- Purpose: join a flameproof motor box to the arm joint or reel frame that it drives, and seat the bush through which its shaft leaves.
- Datum: the mounting face, z = 0. The box's wall, 7.94 mm weldable aluminium, has its outer face at z = -26. On one side it ends 31.8 mm from the bore's axis, in a corner rounded to 9.9 mm. On three of the four boxes a terminal box is welded to that side, 10 mm below the pad. On the box's near end, 40 mm from the bore's axis, a flange is welded that stands 24 mm above the wall.
- The joint's floor is 10 or 12.7 mm thick, with four holes for M6 on a 52 mm circle.
- A bronze bush, 24.06 mm across, is pressed in from z = 0 to -25. The joint between bush and seat must stop a flame.
- No screw hole may open into the box.
- Load: a 10 kg box, with its middle 77 mm behind the face and 70 mm to the side of the bore's axis, shaken at 5 g.
- Four per robot, 40 a year.

What matters here is the bore: it must grip the bush over 24.5 mm and stand square to the mounting face. Welding would pull a finished bore out of shape. The pad is therefore turned from 6061-T6 bar with stock on its face and in its bore, welded to the box, and only then faced, bored to 24 mm and tapped.

The pad reaches 13 mm past the flat of the box's wall and 3 mm past its side, so a fillet weld alone would not close the joint all round, and a flame could pass under the pad. The groove over the rounded corner, 10 mm high at its mouth, is therefore filled with weld flush with the box's side, and joined to the fillet at both ends, before the terminal box is welded on. Its section is 21 mm², no more than that of a 6.5 mm fillet. The whole weld is also laid before the flange is on, which leaves only 5 mm beside the pad; along that gap the flange is then welded from inside the box.

The bush is 0.06 mm larger than the bore, so the joint has no gap. A lead-in of 0.5 mm starts it.

At 70 mm across, the pad leaves 6 mm of metal outside the M6 threads and 11 mm inside. The threads are 17 mm deep and drilled to 20, so 6 mm stays closed toward the box.

Shaking gives 490 N on up to 104 mm, or 51 N m. With its share of the straight pull, the most loaded screw then pulls with about 620 N, which is little for M6.

The part in build123d (millimetres):

```python
"""Box pad. It is faced, bored and tapped after welding: its bore is the flame bush's seat."""

import math
from build123d import *

Z = Vector(0, 0, 1)
sin = lambda angle: math.sin(math.radians(angle))
cos = lambda angle: math.cos(math.radians(angle))
pitch = {3: 0.5, 4: 0.7, 5: 0.8, 6: 1, 8: 1.25, 10: 1.5, 12: 1.75, 14: 2, 16: 1.5, 20: 1.5, 24: 1.5, 32: 1.5}
lead_in = 0.5


def ring(d, count, z=0, start=0, centre=(0, 0)):
    """Points on a bolt circle."""
    return [(centre[0] + d / 2 * cos(start + 360 * k / count), centre[1] + d / 2 * sin(start + 360 * k / count), z) for k in range(count)]


pad_d = 70  # it reaches past the box's rounded corner; the groove under it there is filled with weld
pad_bore = 24
pad_high = 26
pad_screws = ring(52, 4, 0, 45)


def drilled(points, way):
    """Places on a face that looks along way."""
    return Locations(*(Plane(tuple(p), z_dir=way) for p in points))


def holes(points, way, d, depth):
    with drilled(points, way):
        Cylinder(d / 2, depth, align=(Align.CENTER, Align.CENTER, Align.MAX), mode=Mode.SUBTRACT)


def tapped(points, way, m, depth):
    """Blind threads, drilled three pitches deeper."""
    holes(points, way, m, depth)
    holes(points, way, round(m - pitch[m] + 0.001, 1), depth + 3 * pitch[m])


def chamfered(profile):
    """The corners (radius, z) of a turned profile that is given as (diameter, z, chamfer)."""
    corners, result = [Vector(p[0] / 2, p[1]) for p in profile], []
    for k, (p, corner) in enumerate(zip(profile, corners)):
        result += [corner + (corners[i % len(corners)] - corner).normalized() * p[2] for i in (k - 1, k + 1)] if len(p) > 2 else [corner]
    return [(v.X, v.Y) for v in result]


def half_section(profile):
    return Face(Wire.make_polygon([(r, 0, z) for r, z in chamfered(profile)]))


def pad_profile(stock=0):
    return [(pad_bore - stock, -pad_high), (pad_d, -pad_high, 1), (pad_d, stock, 0.5 + stock), (pad_bore - stock, stock, lead_in)]


with BuildPart() as pad:
    revolve(half_section(pad_profile()), Axis.Z)
    tapped(pad_screws, Z, 6, 17)

result = pad.part
```
